This piece is the centre length of one face of a hollow wall that carries a stone saw's bridge. Measure from the floor and from the wall's centre plane.

The face stands 110 mm out. Below 235 mm it flares to 205 mm out at a height of 130 mm, drops to the floor, and turns in to 125 mm. At the top it meets the edge of a bar 150 mm wide whose upper face is at 1250 mm. Its ends lie 750 mm either side of the middle, each on half of a 6 mm cross plate. A recessed panel with a mouth of 1380 x 780 mm, centred 695 mm up, is fixed behind it.

Three such lengths share 6.4 kN sideways, 1520 mm above the floor; the wall's faces are 220 mm apart. The wall also carries 20 kN down. Wet slurry runs over it. We need 600 a year.

The whole profile can come from one sheet: a blank of about 1.4 x 1.5 m in 3 mm S235, laser-cut and folded four times to an inside radius of 3 mm. Folding makes the flare, the 80 mm sole and a 35 mm lip that meets the top bar, so no long corner has to be welded.

The opening leaves only a 60 mm strip at each end. The sideways load gives 6.4 kN x 1.52 m / 0.217 m = 45 kN in one face, and a third of it falls on this piece. If the two strips carried that alone, they would see 15 kN / (120 x 3 mm²) = 42 MPa. The panel behind shares the load, so 3 mm is enough for strength, and it welds without burning through.

The piece is the same about its middle, so it fits either face of either wall. Mild steel takes the weld and the paint that keeps slurry off.

The model, in CadQuery:

```python
"""Middle skin."""

import cadquery as cq

WALL_H = 1250
WALL_T = 220
FOOT_W, TOE_H, SHOULDER_H, SOLE_W = 410, 130, 235, 80
SKIN_T = 3
TOP_BAR = (150, 20)
SEAM_Y = 750  # the skins are butted over a bulkhead, since the laser's table is shorter than the wall
RECESS_L = 1380
RECESS_H = 780
RECESS_Z = 695


def shifted(points, amount):
    """The corners of an open line whose edges have each moved to their left."""
    points = [cq.Vector(*p) for p in points]
    ways = [(b - a).normalized() for a, b in zip(points, points[1:])]
    lefts = [cq.Vector(-w.y, w.x) for w in ways]
    out = []
    for p, a, b in zip(points, lefts[:1] + lefts, lefts + lefts[-1:]):
        out.append(p + (a + b) * (amount / (1 + a.dot(b))))
    return [(p.x, p.y) for p in out]


def bent_sheet(points, t, r, y0, y1):
    """Sheet that lies to the left of a line of corners, bent to the inside radius r."""
    other = shifted(points, t)
    sheet = (
        cq.Workplane("XZ", origin=(0, y1, 0))
        .polyline(points + other[::-1])
        .close()
        .extrude(y1 - y0)
    )
    for k in range(1, len(points) - 1):
        before = cq.Vector(*points[k]) - cq.Vector(*points[k - 1])
        after = cq.Vector(*points[k + 1]) - cq.Vector(*points[k])
        left = before.cross(after).z > 0
        for (x, z), radius in ((points[k], r + t * left), (other[k], r + t * (not left))):
            corner = cq.selectors.NearestToPointSelector((x, (y0 + y1) / 2, z))
            sheet = sheet.edges(corner).fillet(radius)
    return sheet


WALL_SIDE = [(FOOT_W / 2 - SOLE_W, 0), (FOOT_W / 2, 0), (FOOT_W / 2, TOE_H), (WALL_T / 2, SHOULDER_H), (WALL_T / 2, WALL_H), (TOP_BAR[0] / 2, WALL_H)]


def wall_skin(y0, y1):
    """One face of a wall with its flared foot, about the middle of its recess."""
    recess = cq.Workplane("XY", origin=(WALL_T / 2, 0, RECESS_Z)).box(WALL_T, RECESS_L, RECESS_H)
    return bent_sheet(WALL_SIDE, SKIN_T, SKIN_T, y0, y1).cut(recess)


result = wall_skin(-SEAM_Y, SEAM_Y)
```
